A push-button rod runs inside each handle tube of a vacuum lifter. Something has to keep it from falling out, and stop it at both ends of its 8 mm stroke. Design the insert that does this.

All distances are from the handlebar's axis, back along the tube.

- Tube: stainless, 30 outside, 26 inside. It is closed to large parts at the front, so the insert is pushed in from the back, some 635 mm.
- The tube has a 6.6 hole in its top at 44, for an M6 x 12 button-head screw.
- Rod: stainless, 10 in diameter, with a waist of 4.5 diameter and 14 length under that hole. It is guided in 10.2 holes at the bar and about 660 behind it.

The button needs about 15 N. Water gets into the tube. Quantity: 600 a year, two to a lifter.

The M6 screw can do the stopping: its end reaches into the rod's waist, and 14 of waist less 6 of screw leaves the 8 mm stroke. What it lacks is thread, because the tube's 2 mm wall would give it two turns. The insert supplies them.

It is a plain brass bush, turned and then tapped M6 from the side. Brass taps easily and does not rust.

- Outside 25.7, so that it slides the long way down the 26 bore; 1 mm chamfers help it in.
- Bore 10.5. The rod already has two close guides, and a third one would only make it bind.
- Between the two, the screw has 7.6 mm of thread. Its tip ends 3 from the axis: 2 inside the rod's full radius, and 0.75 clear of the waist.
- Length 24. With 0.3 play in the tube it can tip by less than 1°, so the thread stays in line with the tube's hole.

The model, in CadQuery:

```python
"""Rod bush. The origin is on the tube's axis under the screw, 44 behind the handlebar's axis."""

import cadquery as cq

M6 = (6, 1)
TUBE_D = 30
TUBE_BORE = 26
PUSH_D = 10
BUSH_BORE = PUSH_D + 0.5
BUSH_L = 24


def make_rod_bush():
    bush = (
        cq.Workplane("XZ")
        .circle((TUBE_BORE - 0.3) / 2)
        .circle(BUSH_BORE / 2)
        .extrude(BUSH_L / 2, both=True)
        .edges("%CIRCLE")
        .chamfer(1)
    )
    screw_hole = cq.Workplane("XY").circle(M6[0] / 2).extrude(TUBE_D)
    return bush.cut(screw_hole)


result = make_rod_bush()
```
